A robot's column comes up through the roof of an equipment housing, and the opening round it must be closed against dust and dropped screws. That is this part's job.

The column is 180 mm square tube with 20 mm corner radii and a 10 mm wall. The roof is 2 mm sheet with its top 760 mm above the floor; its opening is 188 mm square. From the column's axis, the roof ends 105 mm to the rear and 103 mm to the front. There, after a 1 mm gap, the next cabinet's top begins at the same height. That cabinet is slid in later.

The column also has to hold the roof, which weighs under half a kilo. A sheet sleeve, 2 mm thick, later slips round the column and needs a level place to stand. Indoors, 120 a year.

A flat frame does all three jobs: it covers the gap, joins the roof to the column and carries the sleeve. I laser-cut it from 6 mm S235 plate and weld it to both, and it is coated with the column. The plate is thick enough to stay flat beside a weld to the 10 mm tube.

The opening is 182 mm square with 20 mm corners. Cold-formed tube of this size may be 0.8% over, or 181.4 mm, and an opening of 180.2 mm, which leaves 0.1 mm a side on a tube of exactly 180 mm, would be 1.2 mm too small for that. Shims centre the collar on the column, and the joint, 1 mm wide on a tube of 180 mm, is still narrow enough to weld. That weld goes underneath, before the roof is put on, where there is 4 mm between column and roof for the bead. On top it would lift the sleeve, which lies against the column. Outside it is 210 mm square with 12 mm corners. It therefore laps the roof by 11 mm at the sides and ends flush with the roof's rear edge. At the front it reaches 105 mm, just over the 1 mm gap to the cabinet. There it overlaps the cabinet by 1 mm, and with a square edge, which has no clearance in height, a cabinet that stands a little high would catch on it as it slides in. The collar's lower front edge therefore has a 2 mm bevel at 45°, ground on after cutting, which begins where the roof ends and leaves 1 mm above the cabinet's edge. The band round the column is 14 mm wide, and half of the sleeve's 2 mm edge rests on it.

The model, in OpenSCAD:

```openscad
// Column collar. z = 0 is its underside, which lies on the roof, 760 mm above the floor; the column's axis is x = y = 0, and +x is the front.

$fn = 96;
eps = 0.01;

COLUMN_CORNER = 20;
COLLAR_W = 210;
COLLAR_T = 6;
OPENING_W = 182;  // the column's 180 mm tube may measure 181.4
ROOF_END = 103;  // the bevel over the cabinet's edge begins here

module pad(width, radius) {
    offset(r = radius)
        square(width - 2 * radius, center = true);
}

module collar() {
    difference() {
        linear_extrude(height = COLLAR_T)
            pad(COLLAR_W, 12);

        translate([0, 0, -eps])
            linear_extrude(height = COLLAR_T + 2 * eps)
                pad(OPENING_W, COLUMN_CORNER);

        rotate([90, 0, 0])
            linear_extrude(height = COLLAR_W + 2 * eps, center = true)
                polygon([
                    [ROOF_END - eps, -eps],
                    [ROOF_END + COLLAR_T, -eps],
                    [ROOF_END + COLLAR_T, COLLAR_T]
                ]);
    }
}

collar();
```
